A plastic cover closes the motor room of a robot's elbow. Something must keep coolant out of the joint between the two.

- Joint outline, as corner points in mm with their radii, from the elbow axis: (58, −97) R6, (58, 297) R6, (−122, 295) R40, (−176, 170) R90, (−174, 98) R30, (−128.5, −20) R60, (−82, −94) R50.
- The housing's machined rim is 19 mm wide inside that outline.
- The cover stands on its 3 mm wall edge and on seven screw seats.
- Screws at (48, 279), (48, 171), (48, 73), (48, −72), (−108, 283), (−166, 135) and (−85, −71). Each passes a steel sleeve, 7 mm in diameter and 5 mm long, that stands on the rim and goes through the cover's 3 mm seat. It stops the screw's head, so that the cover lies 2 mm off the rim.
- IP67; the cover comes off for service.
- 1,500 needed yearly.

A moulded cover is never quite flat, and it bears on a narrow edge. The seal must therefore be soft and give way by a fair amount. Closed-cell foam does that at a low screw force.

The sheet is 3 mm thick. The sleeves stop the screws' heads 5 mm above the rim, which leaves 2 mm under the cover's 3 mm seats, so at the screws the foam is squeezed by a third, however hard they are tightened.

The ring follows the joint's outline and is 21 mm wide. That covers the whole 19 mm rim and reaches 2 mm past its inner edge, so a gasket laid slightly off still covers that edge. The outer edge has nothing to spare, and relies on the holes. The seven holes are 7.2 mm, which lets the sleeves through and locates the gasket on them. At the straight front edge, 6.4 mm of foam is left outside each hole.

It is a flat shape with no features in its thickness, so it is cut from sheet in one stroke.

The part in FreeCAD (millimetres):

```python
"""Cover gasket."""

import FreeCAD as App
import Part
from FreeCAD import Vector
import math

PY = Vector(0, 1, 0)
FOAM_T = 3
SLEEVE_HOLE = 2.2

ELBOW_SIDE = 203
COVER_OUTLINE = [(58, -97, 6), (58, 297, 6), (-122, 295, 40), (-176, 170, 90), (-174, 98, 30), (-128.5, -20, 60), (-82, -94, 50)]
COVER_RIM = 19
COVER_TAP_D = 5
COVER_TAPS = [Vector(x, ELBOW_SIDE, z) for x, z in ((48, 279), (48, 171), (48, 73), (48, -72), (-108, 283), (-166, 135), (-85, -71))]


def left_of(a, b):
    way = (b - a).normalize()
    return Vector(-way.z, 0, way.x)


def outline(corners, inset=0):
    """A face through the rounded corners, with all sides moved in by inset."""
    points = [Vector(x, ELBOW_SIDE, z) for x, z, size in corners]
    normals = [left_of(a, b) for a, b in zip(points, points[1:] + points[:1])]
    points = [p + (normals[k - 1] + normals[k]) * (inset / (1 + normals[k - 1].dot(normals[k]))) for k, p in enumerate(points)]
    turns = []
    for k, p in enumerate(points):
        size = corners[k][2]
        back = (points[k - 1] - p).normalize()
        on = (points[(k + 1) % len(points)] - p).normalize()
        r, half = max(size - inset, min(size, 1)), back.getAngle(on) / 2
        middle = (back + on).normalize()
        turns.append([p + back * (r / math.tan(half)), p + middle * (r / math.sin(half) - r), p + on * (r / math.tan(half))])
    edges = []
    for turn, following in zip(turns, turns[1:] + turns[:1]):
        edges.append(Part.Arc(*turn).toShape())
        edges.append(Part.LineSegment(turn[-1], following[0]).toShape())
    return Part.Face(Part.Wire(edges))


gasket = outline(COVER_OUTLINE).extrude(PY * FOAM_T)
opening = outline(COVER_OUTLINE, COVER_RIM + 2).extrude(PY * FOAM_T)
holes = [Part.makeCylinder((COVER_TAP_D + SLEEVE_HOLE) / 2, FOAM_T + 1, place - PY * 0.5, PY) for place in COVER_TAPS]
gasket = gasket.cut([opening] + holes)

result = gasket
Part.show(result)
```
